- Purpose: stop coolant leaking where a wet grinder's rail bed stands through the floor of its sheet-metal trough.
- Datum: top of the trough's floor, z 0, and the machine's middle and work line, in mm.
- Base pad: x −1180 to 1200, y ±78, corners R10; it rises through the floor to z 3.
- Trough opening: 2 mm larger than the pad on every side.
- Rail bed: flat sole x −1194 to 1214, y ±92, corners R10. It is bolted down hard on the pad, inside the pad's outline.
- The pad alone must carry the rail bed; its height may not depend on the seal.
- Water-based coolant with ferrite sludge, no pressure beyond a shallow puddle.
- Quantity: 40 a year.

With the rail bed down on its pad, a gap of 3 mm remains above the trough's floor. A 4 mm sheet is squeezed there by a quarter. Iron still meets iron on the pad, so the seal cannot tilt the rails.

NBR suits the water-based coolant and is soft enough to follow welded sheet. The ring is cut flat from sheet, which needs no mould for 40 pieces.

Its outside follows the sole, 2,408 x 184 mm. Its opening follows the trough's, 2,384 x 160 mm, and so clears the pad by 2 mm. That leaves a band 12 mm wide all round. All bolts lie inside the opening, so the band has no holes that could leak.

The part in CadQuery (millimetres):

```python
"""Bed gasket."""

import cadquery as cq

BED_X = (-1180, 1200)
BED_FLANGE_W = 184
BED_PAD_W = 156
BED_GASKET_T = 4

bed_length = BED_X[1] - BED_X[0]
bed_middle = (BED_X[0] + BED_X[1]) / 2


def plate(length, width, radius):
    """A gasket-thick plate with rounded corners, centred on the bed."""
    return (
        cq.Workplane("XY", origin=(bed_middle, 0, 0))
        .box(length, width, BED_GASKET_T, centered=(True, True, False))
        .edges("|Z")
        .fillet(radius)
    )


result = plate(bed_length + 2 * 14, BED_FLANGE_W, 10).cut(
    plate(bed_length + 2 * 2, BED_PAD_W + 4, 10)
)
```
